Please design the face half of a toy robot's head. z is up from the floor, x from the middle; the rear half meets it at y 0, and forward is −y. The joint outline is 87 mm wide, z 116 to 183.

- Rear half: 2.6 × 8 screws from behind at (x, z) ±25, 171.5 and ±31, 123, entering at y −4. They come through 8 mm tubes that end at y −5, each with a socket 5.4 mm wide and 1 mm deep for the end of a boss.
- Neck: 43 × 28, up through the floor. The body ends at z 115.9; the neck's flange starts at 117.9. The head mustn't turn.
- Ear cups: 17.6 mm stubs on the x axis at z 143.5. Their grooves take a wall from x 40.85 to 43.5; inner flange 20.4.
- Visor, fitted from inside: 65.8 wide, z 123.4 to 170.1, upper corners stepped, with a 0.8 mm flange starting 1 mm under the surface.
- Lamp housing behind it: 2 × 6 screws at ±36.4, 147, face y −22.4.

It meets 110 N from above and 850 mm drops. We build 200,000 a year.

An open shell with everything facing the joint or the front suits a two-part mould, so this is an ABS moulding with a 1.8 mm wall.

The floor fills z 116 to 117.8 and carries half of the neck's hole, with 0.15 mm of play. Closing the head traps the neck's flange, and the hole's shape stops it turning. The ear cups' holes are halved in the same way, with flat seats inside for their flanges.

The visor comes from behind and rests against a lip 1 mm thick round its window, so a pull can't take it out. The lamp housing screws to two 4.4 mm bosses.

The four main bosses are 5.2 mm across with 2.1 mm pilots. Ribs of 1.2 mm tie the lower two to the floor. Three brow ribs stand 0.5 mm proud, and the panel lines are 0.45 mm deep, so they leave most of the wall.

The part in CadQuery (millimetres):

```python
"""Head front."""

import math
import cadquery as cq

WALL = 1.8
DRAFT = 0.6
GAP = 0.15  # between mouldings
SEAM_W, SEAM_DEPTH = 0.6, 0.45  # panel lines
SHELL_PILOT = 2.1
SHELL_BOSS = 5.2
BOSS = 4.4
SMALL_PILOT = 1.6
SHELL_JOINT_Y = -5
SPIGOT = 1
HEAD_ROWS = [(109, 4, 4), (111, 20, 19), (116, 32, 31), (122, 37.5, 36.5), (131, 41.7, 40), (144, 43.5, 41),
             (158, 42.6, 39.7), (169, 38, 35), (177, 29.5, 26.5), (182, 15, 13.3), (183.3, 3, 2.7)]
HEAD_FULL = 3.0
NECK_Z = 116
NECK = [(21.5, 0), (20, 9), (12, 14)]  # a quarter of its plan
HEAD_SCREWS = [(25, 171.5), (31, 123)]
VISOR = [(22.5, 123.5, 10), (32.8, 129, 10), (32.8, 154.3, 3), (27.2, 158.7, 2), (23.6, 168.3, 7), (10, 170, 30)]
VISOR_FLANGE = 0.8
EYE_Z = 147
LIGHT_BOX_Y = -22.4
LIGHT_BOX_SCREW_X = 36.4
BROW_RIB_Z, BROW_RIB_L, PANEL_X = (172.6, 175.8, 179), 13, 12
BROW_PAD = [(17.6, 171), (27.4, 169.6), (28.2, 174.4), (20.5, 178.8), (16.4, 178.6)]
BROW_DOT, RIVET = (22.6, 174.2), (35, 144)
EAR_Z = 143.5
EAR_X = 43.5
EAR_STUB_D = 17.6
EAR_GROOVE = 2.65


def sin(degrees):
    return math.sin(math.radians(degrees))


def cos(degrees):
    return math.cos(math.radians(degrees))


def tan(degrees):
    return math.tan(math.radians(degrees))


def polar(centre, radius, angle):
    return centre[0] + radius * cos(angle), centre[1] + radius * sin(angle)


def bearing(a, b):
    return math.degrees(math.atan2(b[1] - a[1], b[0] - a[0]))


def both(points):
    """Places on the left and on the right."""
    return [(hand * p[0], *p[1:]) for p in points for hand in (1, -1)]


def mirrored(half):
    """A symmetric outline from its left half."""
    return [*half, *((-p[0], *p[1:]) for p in reversed(half))]


def rectangle(u0, u1, v0, v1):
    return [(u0, v0), (u1, v0), (u1, v1), (u0, v1)]


def around(centre, w, h):
    return rectangle(centre[0] - w / 2, centre[0] + w / 2, centre[1] - h / 2, centre[1] + h / 2)


def stripe(line, width):
    """The outline of a bent line of that width."""
    ways = [bearing(a, b) for a, b in zip(line, line[1:])]
    turns = [(a, a + (b - a + 180) % 360 - 180) for a, b in zip([ways[0], *ways], [*ways, ways[-1]])]
    left, right = ([polar(p, side * width / 2 / cos((b - a) / 2), (a + b) / 2 + 90) for p, (a, b) in zip(line, turns)] for side in (1, -1))
    return right + left[::-1]


def frontal(y):
    """A workplane in x and z, facing the front."""
    return cq.Workplane("XZ", origin=(0, y, 0))


def contour(work, points, radius=0, inset=0):
    """A closed outline of lines and corner arcs; a point's third number is its own radius."""
    if sum(a[0] * b[1] - b[0] * a[1] for a, b in zip(points, [*points[1:], points[0]])) < 0:
        points = points[::-1]
    corners = []
    for a, p, b in zip([points[-1], *points], points, [*points[1:], points[0]]):
        way = bearing(a, p)
        turn = (bearing(p, b) - way + 180) % 360 - 180
        r, inward = p[2] if len(p) > 2 else radius, way + turn / 2 + 90
        r = r and max(r - math.copysign(1, turn) * inset, 0.15)
        tip, reach = polar(p, inset / cos(turn / 2), inward), r * abs(tan(turn / 2))
        arc = [polar(tip, -reach, way), polar(tip, math.copysign(r / cos(turn / 2) - r, turn), inward), polar(tip, reach, way + turn)]
        corners.append(arc if r else [tip])
    outline = work.moveTo(*corners[0][0])
    for k, (start, *arc) in enumerate(corners):
        if k:
            outline = outline.lineTo(*start)
        if arc:
            outline = outline.threePointArc(*arc)
    return outline.close()


def pad(points, start, end, radius=0, draft=0, inset=0):
    """An outline extruded toward the front: true size at start, narrowing by the draft toward end."""
    first = contour(frontal(start), points, radius, inset)
    if not draft:
        return first.extrude(start - end)
    last = contour(frontal(end), points, radius, inset + (start - end) * tan(draft))
    return cq.Workplane(obj=cq.Solid.makeLoft([first.val(), last.val()], True))


def post(centre, d, start, end):
    """A round boss or hole."""
    return frontal(start).moveTo(*centre).circle(d / 2).extrude(start - end)


def boss(centre, d, start, end):
    """A round boss: d across at start, widening by the draft toward end."""
    length = start - end
    return cq.Workplane(obj=cq.Solid.makeCone(
        d / 2, d / 2 + length * tan(DRAFT), length, cq.Vector(centre[0], start, centre[1]), cq.Vector(0, -1, 0)))


def above(z, rim=60):
    """All above a level that rises by the draft toward the front, from y = rim forward."""
    side = [(rim, z - rim * tan(DRAFT)), (rim, 200), (-60, 200), (-60, z + 60 * tan(DRAFT))]
    return cq.Workplane("YZ", origin=(-60, 0, 0)).polyline(side).close().extrude(120)


def head_skin(inset=0, sections=15):
    """The head's outside, or a surface that far inside it: a loft through HEAD_ROWS (z, half width, half depth)."""
    z0, z1 = HEAD_ROWS[0][0], HEAD_ROWS[-1][0]
    most_x, most_y = max(r[1] for r in HEAD_ROWS), max(r[2] for r in HEAD_ROWS)
    steps = [0]
    for a, b in zip(HEAD_ROWS, HEAD_ROWS[1:]):
        steps.append(steps[-1] + math.dist(a, b))
    steps = [s / steps[-1] for s in steps]
    sizes = cq.Edge.makeSpline([cq.Vector(*r) for r in HEAD_ROWS], parameters=steps)
    corner, wires = 2 ** (-1 / HEAD_FULL), []
    ring = [(0, 1), (-corner, corner), (-1, 0), (-corner, -corner), (0, -1), (corner, -corner), (1, 0), (corner, corner)]
    for k in range(sections):
        z, half_x, half_y = sizes.positionAt(k / (sections - 1), mode="parameter").toTuple()
        z += inset * (z0 + z1 - 2 * z) / (z1 - z0)
        points = [cq.Vector(a * half_x * (1 - inset / most_x), b * half_y * (1 - inset / most_y), z) for a, b in ring]
        wires.append(cq.Wire.assembleEdges([cq.Edge.makeSpline(points, periodic=True, parameters=list(range(9)))]))
    return cq.Workplane(obj=cq.Solid.makeLoft(wires))


def pilot(at, mouth, floor, d):
    """A cored hole for a tapping screw, with a lead-in; it has its size halfway along the thread."""
    r = d / 2 + 2.5 * tan(DRAFT)
    profile = [(0, mouth + 1), (r + 0.3, mouth + 1), (r + 0.3, mouth), (r, mouth - 0.3), (r - (mouth - floor) * tan(DRAFT), floor), (0, floor)]
    return cq.Workplane("XY", origin=(at[0], 0, at[1])).polyline(profile).close().revolve(360, (0, 0), (0, 1))


def neck_plan(grow=0):
    half = [(x + grow, y + (grow if y else 0)) for x, y in NECK]
    return mirrored([(x, -y) for x, y in half[:0:-1]] + half)


def visor_window(inset=0):
    return pad(mirrored(VISOR), -25, -45, draft=DRAFT, inset=inset - 0.1)


def visor_flange(grow=0):
    return visor_window(-VISOR_FLANGE - grow)


def ear_hole(d, reach):
    return cq.Workplane("YZ", origin=(-reach, 0, EAR_Z)).circle(d / 2).extrude(2 * reach)


def head_openings():
    """The neck hole, and each ear cup's hole with a flat seat for its flange."""
    seat = EAR_X - EAR_GROOVE + 0.08
    neck = contour(cq.Workplane("XY", origin=(0, 0, NECK_Z - 2)), neck_plan(GAP), 3).extrude(2 + WALL + 0.6)
    return [neck, ear_hole(EAR_STUB_D + 2 * GAP, 50), ear_hole(EAR_STUB_D + 3.2, seat)]


def floor_ties():
    """Ribs from the lower screw bosses to the floor."""
    x, z = HEAD_SCREWS[1]
    tie = around((x - 1.5, z - 4.5), 1.2, 6)
    return [pad([(hand * u, v) for u, v in tie], SHELL_JOINT_Y, -40, draft=-DRAFT) for hand in (1, -1)]


def brow_reliefs():
    """What is sunk into the forehead, cheeks and chin."""
    line = stripe([(PANEL_X - 0.9, 168), (PANEL_X - 0.9, 171), (PANEL_X, 172.6), (PANEL_X - 0.6, 181.4)], SEAM_W)
    tab = [(RIVET[0] - 4, RIVET[1] - 2.3), (RIVET[0] + 2.5, RIVET[1] - 2.3, 2.1), (RIVET[0] + 2.5, RIVET[1] + 2.3, 2.1), (RIVET[0] - 4, RIVET[1] + 2.3)]
    return (
        pad(line, -5, -45)
        .union(pad(around((PANEL_X + 0.3, 120), SEAM_W, 12), -5, -45))
        .union(pad(BROW_PAD, -5, -45, 1.6).cut(post(BROW_DOT, 5.4, 0, -50)))
        .union(pad(tab, -5, -45).cut(post(RIVET, 3.2, 0, -50)))
        .union(post(RIVET, 1.3, -5, -45))
        .mirror("YZ", union=True)
    )


def make_head_front():
    ears = both([(LIGHT_BOX_SCREW_X, EYE_Z)])
    shell = head_skin().intersect(above(NECK_Z, 0))
    shell = shell.cut(brow_reliefs().cut(head_skin(SEAM_DEPTH)))
    brow = head_skin(-0.5)
    for z in BROW_RIB_Z:
        shell = shell.union(pad(around((0, z), BROW_RIB_L, 1.7), -8, -45, 0.8).intersect(brow))

    # the hollow, around the bosses; the screw bosses end in spigots for the rear shell
    room = head_skin(WALL).intersect(above(NECK_Z + WALL))
    for at in both(HEAD_SCREWS):
        room = room.cut(boss(at, SHELL_BOSS, SHELL_JOINT_Y + SPIGOT, -45))
    for tie in floor_ties():
        room = room.cut(tie)
    for at in ears:
        room = room.cut(boss(at, BOSS, LIGHT_BOX_Y, -45))
    shell = shell.cut(room)

    for opening in [visor_window(-GAP), *head_openings()]:
        shell = shell.cut(opening)
    gate_room = pad(around((0, VISOR[-1][1]), 5, 2.8), -25, -45, draft=DRAFT)
    shell = shell.cut(visor_flange(0.1).union(gate_room).intersect(head_skin(1)))

    for at in both(HEAD_SCREWS):
        shell = shell.cut(pilot(at, SHELL_JOINT_Y + SPIGOT, -24, SHELL_PILOT))
    for at in ears:
        shell = shell.cut(pilot(at, LIGHT_BOX_Y, LIGHT_BOX_Y - 5.3, SMALL_PILOT))
    return shell


result = make_head_front()
```
